This is the main wall of a hydraulic oil tank in the side bay of a mobile machine. The tank has to hold 85 L. Datum: middle of the tank's underside, x forward, y to the left, z up.

- Room in the bay: 735 mm long and 345 mm wide for the whole tank.
- Flat plates 4 mm thick will close the left and right sides, and a flat lid the top, at z = 430 mm.
- Sight gauge on the front: two M10 hollow bolts at y = 40 mm, z = 250 and 377 mm. They screw into M10 weld nuts, DIN 929, on the inside of the wall.
- Drain boss with a 24 mm bore under the floor at x = 200, y = 0.
- Four feet are welded below, at (-270, 120), (270, 120), (270, -120) and (-270, 35).
- Vented, so there is no pressure beyond the oil's own. Vibration from breaking.
- 100 a year.

Every seam on an oil tank can leak, so I fold the rear wall, floor and front wall from one sheet. That leaves no seam along the two bottom corners at front and rear. The U is 670 mm long, 322 mm wide and 430 mm high. With 4 mm sides the tank becomes 330 mm wide, inside the 345 allowed. It encloses 662 x 322 x 426 mm, or 91 L, which leaves some air above 85 L of oil.

S235 sheet of 4 mm bends round an inner radius of 6 mm and can be welded tight without burning through. The laser cuts the outline and the holes: two of 12.6 mm in the front wall for the gauge bolts and their weld nuts, and one of 26 mm in the floor, a little wider than the drain boss's bore so that it does not throttle it. The feet are welded on and need no holes.

The two gauge holes are wider than the bolts alone need. The weld nuts behind them have a centring collar of 12.5 mm, which is 1.5 mm too big for the usual M10 clearance hole of 11 mm. At 12.6 mm the collar enters with 0.1 mm of play and centres the nut for welding.

The part in build123d (millimetres):

```python
"""Tank shell."""

import math
from collections import namedtuple
from build123d import *

TANK_SIZE = (670, 330, 430)
TANK_T = 4
TANK_DRAIN = (200, 0)
GAUGE_SCREWS = [(40, 250), (40, 377)]
GAUGE_HOLE = 12.6  # takes the 12.5 centring collar of an M10 weld nut
SIDE, END, PLAN = Plane.XZ, Plane.YZ, Plane.XY  # SIDE faces the machine's right
CUT, FAR = Mode.SUBTRACT, 2500
Eye = namedtuple("Eye", "x y r")  # an outline wraps round this circle; a negative radius is a hollow


def polar(r, degrees, about=(0, 0)):
    return about[0] + r * math.cos(math.radians(degrees)), about[1] + r * math.sin(math.radians(degrees))


def heading(a, b):
    return math.degrees(math.atan2(b[1] - a[1], b[0] - a[0]))


def trace(nodes, closed=True):
    """Lines and arcs through corners (x, y), rounded corners (x, y, radius) and eyes, anticlockwise."""
    reach = [n.r if isinstance(n, Eye) else 0 for n in nodes]
    ways = []
    for k, a in enumerate(nodes):
        j = (k + 1) % len(nodes)
        ways.append(heading(a, nodes[j]) - math.degrees(math.asin((reach[j] - reach[k]) / math.dist(a[:2], nodes[j][:2]))))
    turns = []
    for k, node in enumerate(nodes):
        enter, leave = ways[k - 1], ways[k]
        if isinstance(node, Eye):
            sweep = (leave - enter) % 360 if node.r > 0 else -((enter - leave) % 360)
            turns.append([polar(node.r, enter - 90 + sweep * f, node) for f in (0, 0.5, 1)])
        elif len(node) == 3:
            sweep = (leave - enter + 180) % 360 - 180
            r = math.copysign(node[2], sweep)
            centre = polar(r, enter + 90, polar(-r * math.tan(math.radians(sweep / 2)), enter, node))
            turns.append([polar(r, enter - 90 + sweep * f, centre) for f in (0, 0.5, 1)])
        else:
            turns.append([tuple(node)])
    edges = []
    for k, turn in enumerate(turns):
        if len(turn) == 3:
            edges.append(Edge.make_three_point_arc(*turn))
        onward = turns[(k + 1) % len(turns)][0]
        if (closed or k < len(turns) - 1) and math.dist(turn[-1], onward) > 1e-4:
            edges.append(Edge.make_line(turn[-1], onward))
    return edges


def contour(*nodes):
    return Face(Wire(trace(nodes)))


def beside(points, offset):
    """The polyline that lies so far to the left of another."""
    ways = [heading(a, b) for a, b in zip(points, points[1:])]
    moved = []
    for point, enter, leave in zip(points, [ways[0], *ways], [*ways, ways[-1]]):
        half = ((leave - enter + 180) % 360 - 180) / 2
        moved.append(polar(offset / math.cos(math.radians(half)), enter + half + 90, point))
    return moved


def radiused(points, left, right):
    """A polyline with one radius in its left turns and another in its right turns."""
    inner = [(*b, left if (heading(b, c) - heading(a, b)) % 360 < 180 else right) for a, b, c in zip(points, points[1:], points[2:])]
    return [points[0], *inner, points[-1]]


def strip(points, t, r):
    """Section of bent sheet that lies to the left of a polyline; r is the inner bend radius."""
    return contour(*radiused(points, r + t, r), *radiused(beside(points, t), r, r + t)[::-1])


def pad(face, start, end, plane=PLAN, mode=Mode.ADD):
    extrude(plane.offset(start).from_local_coords(face), amount=end - start, dir=plane.z_dir, mode=mode)


def plate(face, t, plane=PLAN):
    pad(face, -t / 2, t / 2, plane)


def disc(d, start, end, plane=PLAN, at=((0, 0),), mode=Mode.ADD):
    with Locations(plane.offset((start + end) / 2)), Locations(*at):
        Cylinder(d / 2, end - start, mode=mode)


def drill(d, at=((0, 0),), plane=PLAN, start=-FAR, end=FAR):
    disc(d, start, end, plane, at, CUT)


length, width, height = TANK_SIZE
with BuildPart() as part:
    plate(strip([(-length / 2, height), (-length / 2, 0), (length / 2, 0), (length / 2, height)], TANK_T, 6), width - 2 * TANK_T, SIDE)
    drill(GAUGE_HOLE, GAUGE_SCREWS, END, start=0)
    drill(26, [TANK_DRAIN])

result = part.part
```
